- Lower half of a drone's slide-in battery case. 100,000 a year, and more for spares.
- Datum: middle of the case's front, at its underside; y to the tail, z up.
- Bay: 34.3 mm wide, floor at z -0.1 and 1.1 mm thick, ending at y 73. Its mouth has filled lower corners, 45°, that refuse an upside-down case. Floor window: 18 mm wide, y 64.9 to 69.75.
- Must lock by itself, hold 9 N of pull, and be freed by a thumb from below, behind the bay.
- Upper half: same outline, meets at z 9.8. Threaded bosses for 1.7 mm screws end at z 6.4, at x ±12, y 3.9 and 71.5.
- Inside: cell 30 x 50 x 12 mm, from y 7.6; front socket 12 x 6 x 7 mm under the seam, with a 14.6 mm flange behind the wall, pushed at each insertion; charger board 0.8 mm thick under the rear bosses, whose USB-C inlet needs an opening of 9.4 x 3.4 mm at the tail.

Locking without a separate spring saves a piece, so I cut the latch out of the floor. It is a tongue 16 mm wide and 20 mm long, and the floor is 1.25 mm thick for its sake. A barb 0.9 mm high drops 0.8 mm into the window. Pressing at the ribs near the tip lifts it with about 5 N and strains the root by about 0.9 %, which ABS stands many times. The steep side of the barb faces the pull.

The case is 34 x 80 mm with 1.0 mm walls. Its two lower edges are bevelled by 2.4 mm to pass the filled corners.

A cross rib behind the socket takes the push of insertion and keeps it off the cell. Lands set the socket's height. The rear towers end at z 5.6, so the charger board is clamped between them and the bosses. Screw heads sink into the towers from below.

Both openings in the end walls reach up to the seam, and the mould needs no slides.

CAD program (CadQuery, mm):

```python
"""Battery tray."""

import math
import cadquery as cq

WALL, THIN, DRAFT, RIB_DRAFT = 1.1, 1.0, 1.0, 0.6
COVE = WALL / 2
SHUT_DRAFT = 3  # lean of a window's edges, along which core and cavity shut
CLEAR_D = 1.9
HEAD_ROOM_D = 3.6
TOWER_D = 5.6
SIDES = (-1, 1)
PACK_W = 34
PACK_L = 80
PACK_SEAM = 9.8
PACK_FLOOR = 1.25
PACK_KEY = 2.4
PACK_SCREWS = [(12, 3.9), (12, 71.5)]  # the rear pair also holds the charger
TOWER_WEB_W = 4.4  # joins each front tower to the front wall
CELL_Y = 7.6
STEP_W = 0.5
STEP_H = 0.5
LATCH_W = 16
LATCH_ROOT = 57.6
LATCH_TIP = 77.6
LATCH_CATCH = 69.4
BARB_L = 4
BARB_H = 0.9
THUMB_RIB_Y = (74.75, 76.95)
THUMB_RIB_H = 2.2
CHARGER_Z = 5.6
CHARGER_T = 0.8
USB_W, USB_H = 9.4, 3.4  # opening for a USB-C receptacle
SOCKET_SIZE = (12, 6, 7)
SOCKET_LAND_X = (-4.5, 0, 4.5)


def tan(degrees):
    return math.tan(math.radians(degrees))


def pair(x, y):
    return [(side * x, y) for side in SIDES]


def rect(x0, x1, y0, y1, r=0):
    return x0, x1, y0, y1, r


def outline(plan, inset=0.0, z=0.0):
    """A rectangle with rounded corners, drawn in by inset, at height z."""
    x0, x1, y0, y1, r = plan
    sketch = cq.Sketch().rect(x1 - x0 - 2 * inset, y1 - y0 - 2 * inset)
    if r:
        sketch = sketch.vertices().fillet(r - inset).reset()
    return sketch.moved(cq.Location(cq.Vector((x0 + x1) / 2, (y0 + y1) / 2, z)))


def slab(plan, z0, z1, inset=0.0):
    return cq.Workplane("XY").placeSketch(outline(plan, inset, z0)).extrude(z1 - z0)


def tapered(plan, z0, z1, inset=0.0, draft=DRAFT):
    """A drafted prism that has the plan's size at z0 and narrows toward z1."""
    return (
        cq.Workplane("XY")
        .placeSketch(outline(plan, inset, z0), outline(plan, inset + abs(z1 - z0) * tan(draft), z1))
        .loft(ruled=True)
    )


def rib(plan, z0, z1, draft=RIB_DRAFT):
    """A drafted prism that has the plan's size at its tip z1."""
    return tapered(plan, z0, z1, -abs(z1 - z0) * tan(draft), draft)


def post(x, y, d, z0, z1, draft=RIB_DRAFT):
    """A drafted boss or core pin of diameter d at its tip z1."""
    cone = cq.Solid.makeCone(d / 2 + (z1 - z0) * tan(draft), d / 2, z1 - z0, cq.Vector(x, y, z0))
    return cq.Workplane(obj=cone)


def screw_seat(x, y, z_out, z_top):
    """Counterbore from below and clearance hole of a screw tower whose top is at z_top."""
    clear = cq.Workplane("XY", origin=(x, y, z_top - WALL - 0.2)).circle(CLEAR_D / 2).extrude(WALL + 0.4)
    return post(x, y, HEAD_ROOM_D, z_out - 0.5, z_top - WALL).union(clear)


def key_bevels(inset=0.0):
    """What the two bevels take from the pack's lower edges, in its frame; inset moves them inward."""
    x = PACK_W / 2 - PACK_KEY - inset
    return (
        cq.Workplane("XZ")
        .polyline([(x - 2, -2), (x + 8, -2), (x + 8, 8)])
        .close()
        .extrude(PACK_L + 1, both=True)
        .mirror("YZ", union=True)
    )


PACK_PLAN = rect(-PACK_W / 2, PACK_W / 2, 0, PACK_L, 2)
PACK_TOWERS = [(x, y, z) for at, z in zip(PACK_SCREWS, (CHARGER_Z + CHARGER_T, CHARGER_Z)) for x, y in pair(*at)]


def pack_room():
    """The room inside the tray, with the coves of its floor."""
    return (
        tapered(PACK_PLAN, PACK_SEAM + 1, PACK_FLOOR, THIN, RIB_DRAFT)
        .cut(key_bevels(THIN * math.sqrt(2)))
        .edges()
        .filter(lambda e: e.Center().z < PACK_SEAM / 2)
        .fillet(COVE)
    )


def pack_notches():
    half = SOCKET_SIZE[0] / 2 + 0.05
    return [
        rib(rect(-half, half, -2, THIN + 0.5), PACK_SEAM + 2, PACK_SEAM - SOCKET_SIZE[2], SHUT_DRAFT),
        rib(rect(-USB_W / 2, USB_W / 2, PACK_L - THIN - 0.5, PACK_L + 2), PACK_SEAM + 2, PACK_SEAM - USB_H - 0.1, SHUT_DRAFT),
    ]


def make_battery_tray():
    half = LATCH_W / 2
    tray = (
        tapered(PACK_PLAN, PACK_SEAM, 0, draft=RIB_DRAFT)
        .faces("<Z")
        .edges()
        .chamfer(0.5)
        .cut(key_bevels())
        .cut(pack_room())
    )
    for notch in pack_notches():
        tray = tray.cut(notch)
    # The seam is stepped: the lid's tongue lies in a rebate of the tray.
    tray = tray.cut(slab(PACK_PLAN, PACK_SEAM - STEP_H, PACK_SEAM + 0.1, STEP_W))

    tray = tray.union(rib(rect(-half, half, SOCKET_SIZE[1] + 0.22, CELL_Y - 0.25), THIN - 0.3, PACK_SEAM))  # takes the socket's thrust and guards the cell
    for x, y, z in PACK_TOWERS:
        tray = tray.union(post(x, y, TOWER_D, THIN - 0.3, z))
    for x, y in pair(*PACK_SCREWS[0]):
        tray = tray.union(rib(rect(x - TOWER_WEB_W / 2, x + TOWER_WEB_W / 2, THIN / 2, y), THIN - 0.3, CHARGER_Z + CHARGER_T))
    for x, y, z in PACK_TOWERS:
        tray = tray.cut(screw_seat(x, y, 0, z))
    for x in SOCKET_LAND_X:  # lands for the socket
        tray = tray.union(slab(rect(x - 0.5, x + 0.5, 0.6, SOCKET_SIZE[1] + THIN / 2), THIN - 0.3, PACK_SEAM - SOCKET_SIZE[2]))

    latch = slab(rect(-half, half, LATCH_ROOT - 1, LATCH_TIP, 0.5), -2, THIN + 2)
    tray = tray.cut(slab(rect(-half - 1, half + 1, LATCH_ROOT, LATCH_TIP + 1), -1, PACK_FLOOR + COVE).cut(latch))
    barb = (  # the latch's barb
        cq.Workplane("YZ")
        .polyline([(LATCH_CATCH - BARB_L, 0), (LATCH_CATCH - 1, -BARB_H), (LATCH_CATCH, -BARB_H), (LATCH_CATCH, 0)])
        .close()
        .extrude(half - 0.6, both=True)
    )
    tray = tray.union(barb)
    for y in THUMB_RIB_Y:
        tray = tray.union(tapered(rect(-half + 0.6, half - 0.6, y - 0.58, y + 0.58, 0.4), 0.1, -THUMB_RIB_H))
    return tray


result = make_battery_tray()
```
